At the nose of a deburring spindle, dust and splashes must be kept off a rubber V-ring, and the ring itself must be kept in place at 20,000 rpm. Please design the turning part that does both.

It sits on a ground shaft of 14.52 mm and may not creep along it. Its front lies flush with the cover's face, which is the datum. The cover's recess round it is 25 across at the face and narrows evenly to 23.5 at its floor, 6.5 deep. The V-ring, 20.5 across as fitted, needs a firm back at 2.0. Its body ends at 4.2, and from there its lip flares out to 21.5 on the recess's floor. There is no compressed air to help. We build 2,000 spindles a year.

The collar is a shallow cup. Its 2 mm web backs the V-ring, and its rim surrounds the ring's 20.5 mm body, which would otherwise stretch away from the shaft at speed.

The outside follows the recess with 0.3 mm all round: 24.4 across in front and 23.4 at the back. Because it widens outwards, dirt that lands on it is thrown towards the open air. The rim stops at 4.5, which leaves 2 mm to the floor for the flaring lip.

A 14.5 bore on the 14.52 shaft gives a 0.02 mm press, so no screw or thread upsets the balance. I turn the collar from stainless 303 for the splashes, and grind the bore because that small press depends on it.

The model, in build123d:

```python
"""Labyrinth collar."""

from build123d import *

LABYRINTH_GAP = 0.3
V_RING_D = 20.5
V_RING_W = 4.5
COLLAR_BORE, COLLAR_WEB, COLLAR_W = 14.5, 2, 4.5
SEAL_FACE_AT = COLLAR_WEB + V_RING_W
RECESS_D, RECESS_FLOOR_D = 25, 23.5  # recess and collar widen outward, and so throw dirt back out
COLLAR_D = RECESS_D - 2 * LABYRINTH_GAP
COLLAR_BACK_D = COLLAR_D - (RECESS_D - RECESS_FLOOR_D) * COLLAR_W / SEAL_FACE_AT


def section(*corners):
    """Half the section of a round piece, from its (diameter, z) corners."""
    return Face(Wire.make_polygon([(d / 2, 0, z) for d, z in corners]))


with BuildPart() as collar:
    revolve(section((COLLAR_BORE, 0), (COLLAR_D, 0), (COLLAR_BACK_D, COLLAR_W), (V_RING_D, COLLAR_W),
                    (V_RING_D, COLLAR_WEB), (COLLAR_BORE, COLLAR_WEB)), Axis.Z)

result = collar.part
```
